Slow shaft of a wiper's gear motor, from a plastic worm wheel to a crank. Datum: the housing's rear thrust face; distances run forward.

- Bush: 12 mm bore, from 0 to 25 mm. An O-ring 12 x 1.5 seals just in front of it, and the housing ends at 27.5 mm.
- Wheel: moulded onto this part; its hub is up to 26 mm across and lies from 0.5 to 10 mm behind the datum.
- Crank: 4.5 mm thick, from 31 to 35.5 mm. Its hole tapers 1:3, down to 8.6 mm at the front face. An M8 nut 6.8 mm high draws it on.
- A 0.5 mm shim and a standard 12 mm circlip at the housing's front hold the shaft, with 0.2 mm of end play.
- Load at stall: 18 N m, with 600 N sideways at 62 mm.
- The front end stands in spray and salt.
- Yearly need: 200,000.

Bending governs. Where the taper enters the crank it is 10.1 across, and 9.3 at the roots of its knurl, 0.4 deep. There 600 N x 31 mm gives 236 MPa and 18 N m adds 114 MPa of shear, about 310 MPa combined. Cold-extruded 23MnB4 bears that.

The journal is 11.95, ground to run in the bush. The 1:3 taper sits 0.5 back from the crank's faces, so the nut always draws the crank and never lands on the shaft. A smooth taper would not be enough: with 10 kN from the nut, friction of 0.1 and a mean radius of 4.7, it would hold 0.1 x 10 kN x 4.7 mm / (0.164 + 0.099), about 18 N m, which leaves no margin at stall. So a straight knurl of 36 grooves, about 0.8 apart, runs over the taper's whole length and bites into the crank's hole. Its crests are left about 0.15 wide, so that the nut sinks them only some 0.05 into a crank of S355, which draws the crank back by 0.3 of the 0.5. Their flanks then add 36 x 4 mm x 0.05 mm x 355 MPa x 4.7 mm, or 12 N m, which makes about 30 N m in all. An undercut of 6.4 ends the M8 thread, which stands 2 beyond the nut once the crank is drawn on.

At the wheel's end a hexagon, 17 across flats and 6 long, is buried in the plastic. A plain round end could slip in the moulding; the flats carry the torque, and the larger head also stops the shaft from pulling out forward.

Blanks are extruded and the hexagon is upset; thread, knurl and circlip groove are rolled, which suits the volume. Zinc protects the end that stands in spray.

The model, in FreeCAD:

```python
"""Output shaft. z runs forward; the housing's rear thrust face, the datum, lies at z = -12.5."""

import math

import FreeCAD as App
import Part
from FreeCAD import Vector

FIT = 0.05
END_PLAY = 0.2
CRANK_T = 4.5
CRANK_Z = 18.5
SHAFT_D = 12
SHIM_T, CLIP_T, CLIP_GROOVE = 0.5, 1, (11.5, 1.1)  # DIN 988 shims, DIN 471 circlips
TAPER = 3
NUT_THREAD = 8
CRANK_HOLE, DRAW, UNDERCUT = 8.6, 0.5, (6.4, 1.3)  # the crank's taper at its small end, room to draw it on, thread relief
KNURL = (36, 0.7, 0.4)  # grooves round the taper, their width and depth; the crests between them bite into the crank
HEX_AF, HEX_Z, HUB_Z = 17, (-20, -14), (-22.5, -13)  # the output shaft's head, and the wheel's hub round it
TOWER_Z = (HUB_Z[1] + SHIM_T, 15)


def crank_taper(z):
    """A point of the cone on which the nut draws the crank."""
    return (CRANK_HOLE + (CRANK_Z + CRANK_T - z) / TAPER) / 2, z


def knurl_groove(z):
    """Section of one groove of the knurl, which reaches out past the cone."""
    (_, wide, deep), (crest, _) = KNURL, crank_taper(z)
    points = [(crest - deep, 0), (crest, wide / 2), (crest + 0.3, wide / 2), (crest + 0.3, -wide / 2), (crest, -wide / 2)]
    return Part.makePolygon([Vector(x, y, z) for x, y in points + points[:1]])


OUTPUT_CLIP_Z = TOWER_Z[1] + SHIM_T + END_PLAY
CRANK_SEAT, OUTPUT_END = [crank_taper(z - DRAW) for z in (CRANK_Z, CRANK_Z + CRANK_T)], CRANK_Z + CRANK_T + 8.5

r, thread, neck, (_, low), (_, high) = (SHAFT_D - FIT) / 2, NUT_THREAD / 2, UNDERCUT[0] / 2, *CRANK_SEAT
groove, g1 = CLIP_GROOVE[0] / 2, OUTPUT_CLIP_Z + CLIP_T
g0 = g1 - CLIP_GROOVE[1]

profile = [
    (0, HEX_Z[1]), (r, HEX_Z[1]), (r, g0), (groove, g0), (groove, g1), (r, g1), (r, low - 0.5), (r - 0.25, low), *CRANK_SEAT,
    (neck, high), (neck, high + UNDERCUT[1]), (thread, high + UNDERCUT[1]), (thread, OUTPUT_END - 0.8), (thread - 0.8, OUTPUT_END), (0, OUTPUT_END),
]
wire = Part.makePolygon([Vector(x, 0, z) for x, z in profile + profile[:1]])
shaft = Part.Face(wire).revolve(Vector(0, 0, 0), Vector(0, 0, 1), 360)

corner = HEX_AF / 2 / math.cos(math.pi / 6)
hexagon = Part.makePolygon([
    Vector(corner * math.cos(math.radians(60 * (k % 6))), corner * math.sin(math.radians(60 * (k % 6))), HEX_Z[0])
    for k in range(7)
])
head = Part.Face(hexagon).extrude(Vector(0, 0, HEX_Z[1] - HEX_Z[0]))

crank_front = CRANK_Z + CRANK_T
knurl_cut = Part.makeLoft([knurl_groove(low), knurl_groove(crank_front)], True, True)  # runs out into the undercut
for k in range(KNURL[0]):
    shaft = shaft.cut(knurl_cut.rotated(Vector(0, 0, 0), Vector(0, 0, 1), 360 * k / KNURL[0]))

result = shaft.fuse(head)
Part.show(result)
```
